Needed: the body of an upright 1.5 kW motor that is bought without a case, 200 a year. It holds the stator and joins two end shields.

Heights are from its lower end:

- Stator: steel, 140 mm across, from 29 to 129 mm. The windings reach 20 mm further each way, at 130 mm across. At half its height, opposite the middle lead, it has a hole for a pin, 6.1 mm across and 4.5 mm deep.
- Lower shield: pilot for a 134 mm bore. Upper shield: seats at 170 mm and is centred in the stator's bore.
- Each shield has four M5 screws on a 150 mm circle.
- Three leads of 8 mm leave at 140 mm, side by side, 15 degrees apart.
- Torque on the stator: 14 N m at peak. It mustn't slip, cold or hot.
- Heat must get out through this piece.
- Screw heads outside leave a radius of 84 mm.

Aluminium carries the stator's heat outward, and a length of tube, turned and bored, needs no tooling.

The outside is 160 mm. That leaves a 10 mm wall round the stator, which the M5 threads need: they sit in its middle with 2.5 mm on either side.

The stator's bore is 0.09 mm smaller than the stator. Warmed by 100 K, it opens by 23e-6 x 140 x 100 = 0.32 mm and the stator drops in, down to a 3 mm step at 29 mm. In service aluminium grows more than steel, by 0.0015 mm per kelvin, so at about 58 K of warming the grip is gone. A 6 mm pin through the wall at half the stator's height therefore keys it.

The same bore runs on to the top and centres the upper shield. The leads leave through three 10.5 mm holes.

CAD program (CadQuery, mm):

```python
"""Motor housing. z counts from the floor under the truck; the housing's lower end is at z = 376."""

import math
import cadquery as cq

PLATE_Z = 357
SLEW_TOP = PLATE_Z + 4  # the lower shield's flange fills the 15 mm from here up to the housing
MOTOR_D, MOTOR_Z, MOTOR_L, MOTOR_PCD, STATOR_D, STATOR_Z, STACK = 160, SLEW_TOP + 15, 170, 150, 140, 405, 100
SHRINK, STATOR_PIN_Z = 0.09, STATOR_Z + STACK / 2  # the housing is warmed to take the stator, and a pin keys it
LEAD_Z, LEAD_AT = STATOR_Z + STACK + 11, (165, 180, 195)
PITCH = {3: 0.5, 4: 0.7, 5: 0.8, 6: 1.0, 8: 1.25, 10: 1.5, 12: 1.75, 16: 2.0}
UP = (0, 0, 1)
DOWN = (0, 0, -1)
AFT = (1, 0, 0)


def section(*points):
    """A round piece about z, from half of its section; a point is (radius, z)."""
    return cq.Workplane("XZ").polyline(points).close().revolve(360, (0, 0, 0), (0, 1, 0))


def polar(radius, angle):
    return radius * math.cos(math.radians(angle)), radius * math.sin(math.radians(angle))


def tapped(diameter, depth):
    """A blind thread that runs down z from the origin, with the tap drill's room beyond it."""
    core, bottom = round(diameter - PITCH[diameter], 1) / 2, -depth - 3 * PITCH[diameter]
    return section((0, 0), (diameter / 2, 0), (diameter / 2, -depth), (core, -depth), (core, bottom), (0, bottom - 0.6 * core)).val()


def radial(radius, angle, z):
    """A place on a round piece that looks outward."""
    return cq.Plane(origin=(*polar(radius, angle), z), xDir=UP, normal=(*polar(1, angle), 0))


LEAD_PLACES = [radial(MOTOR_D / 2, angle, LEAD_Z) for angle in LEAD_AT]
STATOR_PIN = radial(MOTOR_D / 2, 0, STATOR_PIN_Z)

top, seat = MOTOR_Z + MOTOR_L, (STATOR_D - SHRINK) / 2
housing = section(
    (67, MOTOR_Z + 0.5),
    (67 + 0.5, MOTOR_Z),
    (MOTOR_D / 2 - 0.5, MOTOR_Z),
    (MOTOR_D / 2, MOTOR_Z + 0.5),
    (MOTOR_D / 2, top - 0.5),
    (MOTOR_D / 2 - 0.5, top),
    (seat + 0.8, top),
    (seat, top - 0.8),
    (seat, STATOR_Z),
    (67, STATOR_Z),
)

thread = tapped(5, 11)
for z, way in ((MOTOR_Z, DOWN), (top, UP)):
    end = cq.Workplane(cq.Plane(origin=(0, 0, z), xDir=AFT, normal=way))
    housing = housing.cut(end.polarArray(MOTOR_PCD / 2, 45, 360, 4).eachpoint(lambda loc: thread.moved(loc), True))

for place in LEAD_PLACES:
    housing = housing.cut(cq.Workplane(place).circle(5.25).extrude(-15))
housing = housing.cut(cq.Workplane(STATOR_PIN).circle(3).extrude(-15))

result = housing
```
